A servo's upper housing holds the top ends of its gear shafts and hangs the unit in a frame; 20,000 are needed a year, for dry, dusty use. With z from the servo's base and x from its middle, it sits at z 26.3 on a 40.16 × 20.16 mm deck, whose side lips (y 8.08 to 9.03, 0.9 high, x −5.2 to 15) have 2.05 mm gaps at x 1.2; four 2 mm screws enter 7.4 mm at x ±17.8, y ±7.8, and the frame's face is at z 26.9 with M4 screws on 49.5 × 10 mm. On the centreline it takes a 13 × 3.5 mm bearing from z 34.2 at x −10 (450 N) and 4 × 3 mm bushes from z 34.1 at x 1.2 and 10.6 (up to 300 N), clears a 17.8 mm wheel below z 31.2 at x −10 and a 15.56 mm wheel from z 31.55 to 33.95 at x 1.2, and passes a 6 mm shaft to an arm at z 40.5 that reacts 3.38 N·m: 141 N on a link 24 mm from the shaft, at z 46.2, as the arm swings from one end of the case to the other. A 12.4 × 14.6 × 0.1 mm label is glued on top at x 10.

Bearing seats, screw bosses and mounting tabs in one piece mean that the bearing's load goes to the frame without crossing a joint. I mould it in PA6-GF30, parted at the underside of the tabs, with 0.6° of draft on the walls.

The bearing's 450 N spreads over 13 × 3.5 mm, about 10 MPa on average; the peak at the seat's edge, which I put at 80 MPa, is to be tested. A bush's 300 N on 4 × 2.9 mm comes to 26 MPa on average, so its seat is to be tested too. The bearing's 15.4 mm boss is tied to both side walls by a 5 mm web, and 1 mm ribs tie in the bush bosses. The bearing's seat is 0.05 mm tight, so that it still grips when the nylon swells. The bush seats are 0.03 mm tight.

Walls are 1 mm, thinned to 0.88 mm where the 17.8 mm wheel needs room. Two 2 mm keys enter the gaps in the deck's lips and fix the cover lengthwise.

At stall the link pushes with 3.38 / 0.024 = 141 N. With the arm along the case and pointing outwards, the nearer tab takes 141 × (34 + 24.75) / 49.5 = 167 N sideways. The push, 19.3 mm above the frame's face, also tips the servo with 141 × 0.0193 = 2.7 N·m, which bends the tabs. They are 2.2 mm thick with a gusset, and are to be tested at stall. The output boss ends at z 40.05, 0.45 mm under the arm. Its 6.4 mm hole leaves a 0.2 mm gap round the shaft, which by itself would let dust through to the bearing, which is an open one, and to the gears. So a felt ring of 5.5 × 9 × 1 mm is glued under the roof, in the space over the bearing, before the bearing is pressed in. Its bore is 0.25 mm a side under the shaft's size, and the space, 9.2 mm across at the roof, lets it sit at most 0.1 mm off centre, so it wipes the shaft all round. The space is 1.25 mm high, which leaves 0.25 mm between the felt and the bearing.

The model, in FreeCAD:

```python
"""Top cover."""

import math
import FreeCAD as App
import Part
from FreeCAD import Vector

CASE_L, CASE_W, CASE_H, CASE_R = 40.16, 20.16, 40.05, 1.2
COVER_Z = 26.3
DRAFT = 0.6
SCREW_X, SCREW_Y = 17.8, 7.8
SCREW_PILOT = 1.6
SCREW_BOSS_R = 2.0
CASE_SCREW_D = 2.0
LEAD_IN = 0.3
OUTPUT_X = -10.0
CENTRE_X = OUTPUT_X + 11.2
GEAR_2_X = CENTRE_X + 9.4
DECK_FLOOR = 23.0
KEY_W = 2.0
PIN_BOSS_D, RIB_T, WHEEL_ROOM = 6.6, 1.0, 0.3
SHOULDER_Z, CROWN_Z, COVER_WALL, ROOF_T = 36.2, 38.6, 1.0, 1.1
CROWN_BASE, CROWN_TOP = (-19.1, 18.8, 9.0), (-18.8, 17.7, 8.5)  # from x, to x, half width
CROWN_CORNERS, CROWN_EDGE_R, CROWN_BLEND_R, SHOULDER_EDGE_R = (1.2, 2.4), 0.5, 0.3, 0.3
BOSS_BASE_D, BOSS_TOP_D, BOSS_EDGE_R, BOSS_BLEND_R, OUTPUT_HOLE_D = 13.2, 11.0, 0.8, 0.5, 6.4
TAB_SPAN, TAB_W, TAB_Z, TAB_T, TAB_R = 55.0, 18.8, 26.9, 2.2, 1.6
MOUNT_PITCH, MOUNT_ACROSS, MOUNT_D, MOUNT_SLOT = 49.5, 10.0, 4.4, 2.6  # standard servo bay, M4 screws
GUSSET_T, GUSSET_H, GUSSET_FLAT, GUSSET_L, GUSSET_TOE, GUSSET_EDGE_R = 1.1, 2.3, 1.5, 4.8, 1.0, 0.25
LABEL_X = 10.0
LABEL_L = 12.4
LABEL_W = 14.6
LABEL_R = 1.4
LABEL_SUNK = 0.25
COVER_BOSS_Z, BEARING_BOSS_D, BEARING_TIE_W, DOME_D, PILOT_TOP = 34.2, 15.4, 5.0, 9.2, 35.2
BEARING_D = 13.0
BEARING_W = 3.5
OUTER_RING_BORE = 11.2
SEAT_GRIP = 0.05  # on the diameter, so that the outer rings stay tight when the nylon swells
LOWER_BEARING_Z, UPPER_BEARING_Z = DECK_FLOOR - BEARING_W, COVER_BOSS_Z
BUSH_D, BUSH_L, BUSH_GRIP, BUSH_PROUD = 4.0, 3.0, 0.03, 0.1
OUTPUT_WHEEL_TIP = 17.8
OUTPUT_TEETH_Z, OUTPUT_TEETH_T = 7.2, 4.5
SCREW_SPOTS = [(i * SCREW_X, j * SCREW_Y) for i in (-1, 1) for j in (-1, 1)]
UP = Vector(0, 0, 1)


def rectangle(length, width, centre, radii=(0, 0)):
    """A rectangle's wire about its centre; the radii are for the corners at low x and at high x."""
    low, high = radii
    x, y = length / 2, width / 2
    if not low:
        points = [centre + Vector(i * x, j * y, 0) for i, j in ((1, 1), (-1, 1), (-1, -1), (1, -1))]
        return Part.makePolygon(points + points[:1])
    arcs = [
        Part.makeCircle(r, centre + Vector(i * (x - r), j * (y - r), 0), UP, turn, turn + 90)
        for i, j, r, turn in ((1, 1, high, 0), (-1, 1, low, 90), (-1, -1, low, 180), (1, -1, high, 270))
    ]
    edges = []
    for arc, following in zip(arcs, arcs[1:] + arcs[:1]):
        edges += [arc, Part.makeLine(arc.Vertexes[-1].Point, following.Vertexes[0].Point)]
    return Part.Wire(edges)


def drafted(length, width, height, centre, radius=0.0, draft=DRAFT):
    """A block on that centre, narrower towards its top, or wider if the draft is negative."""
    grow = -height * math.tan(math.radians(draft))
    top_radius = radius + grow if radius else 0
    base = rectangle(length, width, centre, (radius, radius))
    top = rectangle(length + 2 * grow, width + 2 * grow, centre + UP * height, (top_radius, top_radius))
    return Part.makeLoft([base, top], True, True)


def seat(diameter, depth):
    """A flat-bottomed hole with its lead-in; the mouth is at z = 0."""
    hole = Part.makeCylinder(diameter / 2, depth)
    return hole.fuse(Part.makeCone(diameter / 2 + LEAD_IN, diameter / 2, LEAD_IN))


def edges_at(shape, z):
    """The edges centred at that height."""
    return [e for e in shape.Edges if abs(e.CenterOfMass.z - z) < 0.001]


def rims(shape, diameter):
    """The circular edges of that diameter."""
    return [e for e in shape.Edges if isinstance(e.Curve, Part.Circle) and abs(2 * e.Curve.Radius - diameter) < 0.001]


def crown_outline(size, z, wall=0.0):
    x0, x1, half = size
    return rectangle(x1 - x0 - 2 * wall, 2 * (half - wall), Vector((x0 + x1) / 2, 0, z), CROWN_CORNERS)


ceiling, tab_top, wall_x = CROWN_Z - ROOF_T, TAB_Z + TAB_T, CASE_L / 2

# Skin: walls, shoulder, crown and output boss, with their blends
cover = drafted(CASE_L, CASE_W, SHOULDER_Z - COVER_Z, Vector(0, 0, COVER_Z), CASE_R)
cover = cover.makeFillet(SHOULDER_EDGE_R, edges_at(cover, SHOULDER_Z))
crown = Part.makeLoft([crown_outline(CROWN_BASE, SHOULDER_Z), crown_outline(CROWN_TOP, CROWN_Z)], True, True)
cover = cover.fuse(crown).removeSplitter()
cover = cover.makeFillet(CROWN_EDGE_R, edges_at(cover, CROWN_Z))
crown_foot = [
    e for e in edges_at(cover, SHOULDER_Z)
    if abs(e.CenterOfMass.x) < 0.1 - CROWN_BASE[0] and abs(e.CenterOfMass.y) < CROWN_BASE[2] + 0.1
]
cover = cover.makeFillet(CROWN_BLEND_R, crown_foot)
boss = Part.makeCone(BOSS_BASE_D / 2, BOSS_TOP_D / 2, CASE_H - CROWN_Z, Vector(OUTPUT_X, 0, CROWN_Z))
cover = cover.fuse(boss).removeSplitter()
cover = cover.makeFillet(BOSS_EDGE_R, edges_at(cover, CASE_H))
cover = cover.makeFillet(BOSS_BLEND_R, rims(cover, BOSS_BASE_D))
label_r = LABEL_R + 0.15
label = rectangle(LABEL_L + 0.3, LABEL_W + 0.3, Vector(LABEL_X, 0, CROWN_Z), (label_r, label_r))
cover = cover.cut(Part.Face(label).extrude(Vector(0, 0, -LABEL_SUNK)))

# Mounting tabs with their slotted holes and gussets
tabs = Part.Face(rectangle(TAB_SPAN, TAB_W, Vector(0, 0, TAB_Z), (TAB_R, TAB_R))).extrude(Vector(0, 0, TAB_T))
for y in (-MOUNT_ACROSS / 2, MOUNT_ACROSS / 2):
    slot = Part.makeCylinder(MOUNT_D / 2, TAB_T, Vector(MOUNT_PITCH / 2, y, TAB_Z))
    slot = slot.fuse(Part.makeBox(TAB_SPAN - MOUNT_PITCH, MOUNT_SLOT, TAB_T, Vector(MOUNT_PITCH / 2, y - MOUNT_SLOT / 2, TAB_Z)))
    tabs = tabs.cut(slot).cut(slot.rotated(Vector(0, 0, 0), UP, 180))
half = [(wall_x + GUSSET_L, tab_top), (wall_x + GUSSET_L, tab_top + GUSSET_TOE), (wall_x + GUSSET_FLAT, tab_top + GUSSET_H)]
side = [Vector(x, -GUSSET_T / 2, z) for x, z in half + [(-x, z) for x, z in reversed(half)]]
gussets = Part.Face(Part.makePolygon(side + side[:1])).extrude(Vector(0, GUSSET_T, 0))
gussets = gussets.makeFillet(
    2 * GUSSET_EDGE_R,
    [e for e in gussets.Edges if e.CenterOfMass.z > tab_top + 0.1 and abs(e.CenterOfMass.y) < 0.1],
)
gussets = gussets.makeFillet(
    GUSSET_EDGE_R,
    [e for e in gussets.Edges if e.CenterOfMass.z > tab_top + 0.1 and abs(e.CenterOfMass.y) > 0.1],
)
cover = cover.multiFuse([tabs, gussets]).removeSplitter()

# Gear room, with a screw boss in each corner and more room round the output wheel
room = drafted(CASE_L - 2 * COVER_WALL, CASE_W - 2 * COVER_WALL, CROWN_Z - COVER_Z, Vector(0, 0, COVER_Z), 0.5)
for x, y in SCREW_SPOTS:
    # Round about the case screw and open to the outside
    centre = Vector(x + math.copysign(5 - SCREW_BOSS_R, x), y + math.copysign(5 - SCREW_BOSS_R, y), COVER_Z)
    room = room.cut(drafted(10, 10, CROWN_Z - COVER_Z, centre, SCREW_BOSS_R, -DRAFT))
attic = Part.makeLoft(
    [crown_outline(CROWN_BASE, SHOULDER_Z - COVER_WALL, COVER_WALL), crown_outline(CROWN_TOP, ceiling, COVER_WALL - 0.1)],
    True,
    True,
)
below = Part.makeBox(CASE_L, CASE_W, SHOULDER_Z - COVER_WALL, Vector(-CASE_L / 2, -CASE_W / 2, 0))
room = room.common(below.fuse(attic))
wheel_r = OUTPUT_WHEEL_TIP / 2 + WHEEL_ROOM
wheel_h = LOWER_BEARING_Z + OUTPUT_TEETH_Z + OUTPUT_TEETH_T + 2 * WHEEL_ROOM - COVER_Z
wheel = Part.makeCone(wheel_r, wheel_r - wheel_h * math.tan(math.radians(DRAFT)), wheel_h, Vector(OUTPUT_X, 0, COVER_Z))
room = room.fuse(wheel).removeSplitter()
for x, y in SCREW_SPOTS:
    spot = Vector(x, y, COVER_Z)
    pilot = Part.makeCone(SCREW_PILOT / 2 + 0.03, SCREW_PILOT / 2 - 0.05, PILOT_TOP - COVER_Z, spot)
    cover = cover.cut(pilot.fuse(Part.makeCone(CASE_SCREW_D / 2 + 0.1, SCREW_PILOT / 2, 0.5, spot)))

# Keys that enter the deck's lips
for j in (-1, 1):
    centre = Vector(CENTRE_X, j * (CASE_W / 2 - COVER_WALL - 0.1), COVER_Z)
    room = room.cut(drafted(KEY_W, RIB_T, SHOULDER_Z - COVER_WALL - COVER_Z, centre, draft=-DRAFT))

# Bosses for the upper bearing and the two bushes, tied to the walls
boss_h = ceiling - COVER_BOSS_Z
rib_start = COVER_WALL / 2 - wall_x
bosses = [drafted(GEAR_2_X - rib_start, RIB_T, boss_h, Vector((rib_start + GEAR_2_X) / 2, 0, COVER_BOSS_Z), draft=-DRAFT)]
for x, diameter, tie in (
    (OUTPUT_X, BEARING_BOSS_D, BEARING_TIE_W),
    (CENTRE_X, PIN_BOSS_D, RIB_T),
    (GEAR_2_X, PIN_BOSS_D, RIB_T),
):
    foot = Vector(x, 0, COVER_BOSS_Z)
    cone = Part.makeCone(diameter / 2, diameter / 2 + boss_h * math.tan(math.radians(DRAFT)), boss_h, foot)
    cone.rotate(foot, UP, 180)  # the seam lies within the rib
    bosses += [cone, drafted(tie, CASE_W - COVER_WALL, boss_h, foot, draft=-DRAFT)]
room = room.cut(bosses[0].multiFuse(bosses[1:]).removeSplitter())
cover = cover.cut(room)
for x in (CENTRE_X, GEAR_2_X):
    cover = cover.cut(seat(BUSH_D - BUSH_GRIP, BUSH_L - BUSH_PROUD).translated(Vector(x, 0, COVER_BOSS_Z)))
cover = cover.cut(seat(BEARING_D - SEAT_GRIP, BEARING_W).translated(Vector(OUTPUT_X, 0, UPPER_BEARING_Z)))

# Space over the bearing, where a felt ring of 5.5 x 9 x 1 is glued under the roof to wipe the shaft, and the shaft's hole
over_bearing = Vector(OUTPUT_X, 0, UPPER_BEARING_Z + BEARING_W)
cover = cover.cut(Part.makeCone(OUTER_RING_BORE / 2, DOME_D / 2, CASE_H - ROOF_T - UPPER_BEARING_Z - BEARING_W, over_bearing))
cover = cover.cut(Part.makeCylinder(OUTPUT_HOLE_D / 2, CASE_H, over_bearing))

result = cover.removeSplitter()
Part.show(result)
```
